- Clamps one cable core, 6 to 10 mm², against a fixed copper tail. Five per unit, so 150,000 a year.
- The tail is 2 mm thick and 6 wide. Measure from its screw-side face.
- An M4 x 10 screw stands on that face and turns in this part, drawing it outwards. Tightening torque 1.2 N m; at least 600 N on the core.
- The core lies on the tail's other face. It comes through a 5.4 mm round entry, centred 4.65 mm inwards from the datum.
- Opening wanted: 5 mm or more, closing to 0.3 mm.
- With the terminal shut, a core must not be able to slip in behind the clamp.
- The plastic pocket is 10.9 mm wide at its narrowest, and 14.5 mm long from the tail's collar to the entry wall. It reaches 11.3 mm inwards and 13.3 mm outwards of the datum.

At 1.2 N m an M4 screw pushes with about 1.2 / (0.2 × 0.004), or 1,500 N, so the thread matters most. Strip 2 mm thick gives fewer than three turns. I wrap one strip of DC01 steel so that its ends lap into a double roof, 4.05 mm thick and tapped through both layers. That is one diameter of thread with no nut. Case-hardening protects it from wear.

The inside is 6.6 mm wide, 0.3 mm a side round the tail. Fully open, it leaves 5.3 mm for the core, and 5 mm of travel closes it to 0.3 mm.

The outside width of 10.6 mm lets the pocket stop it turning. A 4 mm wide tongue runs on from the floor towards the entry and bends away at 45 degrees. As the floor rises, the tongue moves across the entry and leaves no gap over 1.3 mm, too little for a core. Body and tongue together are 14.1 mm long.

CAD program (CadQuery, mm):

```python
"""Terminal cage."""

from math import cos, radians, sin, tan
import cadquery as cq

BAR_T = 2
CAGE_L, CAGE_W, CAGE_T, CAGE_R, CAGE_OPEN = 10, 10.6, 2, 1, 5
ROOF_GAP, CAGE_SEAT = 0.05, 0.3  # the tail meets the cage's round corners this far from roof and floor
GUARD_W, GUARD_KNEE, GUARD_LEG, GUARD_ANGLE = 4, 1.3, 2.9, 45  # a tongue shuts the entry behind the rising floor
M4 = 4

ROOF_T = 2 * CAGE_T + ROOF_GAP
ROOF_TOP, CAGE_SIDE = CAGE_SEAT + ROOF_T, BAR_T + CAGE_OPEN + 2 * CAGE_SEAT + CAGE_T
CAGE_START = CAGE_W / 2 - CAGE_T - 0.7
CAGE_BOTTOM = CAGE_SEAT - CAGE_SIDE

OUTER_R = CAGE_R + CAGE_T
SIDE_OUT, SIDE_IN = CAGE_W / 2, CAGE_W / 2 - CAGE_T
BEND_Y = SIDE_OUT - OUTER_R  # where the flats of roof and floor run into the bends

# The strip's section: the outside from the inner end to the outer end, then back along the inside
cage = (
    cq.Workplane("YZ")
    .moveTo(CAGE_START, CAGE_SEAT + CAGE_T)
    .hLineTo(-BEND_Y)
    .tangentArcPoint((-OUTER_R, -OUTER_R))
    .vLineTo(CAGE_BOTTOM + OUTER_R)
    .tangentArcPoint((OUTER_R, -OUTER_R))
    .hLineTo(BEND_Y)
    .tangentArcPoint((OUTER_R, OUTER_R))
    .vLineTo(ROOF_TOP - OUTER_R)
    .tangentArcPoint((-OUTER_R, OUTER_R))
    .hLineTo(-(CAGE_W - CAGE_T) / 2)
    .vLineTo(ROOF_TOP - CAGE_T)
    .hLineTo(BEND_Y)
    .tangentArcPoint((CAGE_R, -CAGE_R))
    .vLineTo(CAGE_BOTTOM + OUTER_R)
    .tangentArcPoint((-CAGE_R, -CAGE_R))
    .hLineTo(-BEND_Y)
    .tangentArcPoint((-CAGE_R, CAGE_R))
    .vLineTo(CAGE_SEAT - CAGE_R)
    .tangentArcPoint((CAGE_R, CAGE_R))
    .hLineTo(CAGE_START)
    .close()
    .extrude(CAGE_L / 2, both=True)
)

# The guard leaves the floor's end and bends down
setback = (CAGE_R + CAGE_T / 2) * tan(radians(GUARD_ANGLE / 2))
bend_x, bend_z = sin(radians(GUARD_ANGLE)), 1 - cos(radians(GUARD_ANGLE))
guard = (
    cq.Workplane("XZ")
    .moveTo(CAGE_L / 2, CAGE_BOTTOM + CAGE_T)
    .hLine(GUARD_KNEE - setback)
    .tangentArcPoint((OUTER_R * bend_x, -OUTER_R * bend_z))
    .polarLine(GUARD_LEG - setback, -GUARD_ANGLE)
    .polarLine(CAGE_T, -GUARD_ANGLE - 90)
    .polarLine(GUARD_LEG - setback, 180 - GUARD_ANGLE)
    .tangentArcPoint((-CAGE_R * bend_x, CAGE_R * bend_z))
    .hLineTo(CAGE_L / 2)
    .close()
    .extrude(GUARD_W / 2, both=True)
)

screw_hole = cq.Workplane("XY", origin=(0, 0, ROOF_TOP)).circle(M4 / 2).extrude(-ROOF_T)

result = cage.union(guard).cut(screw_hole)
```
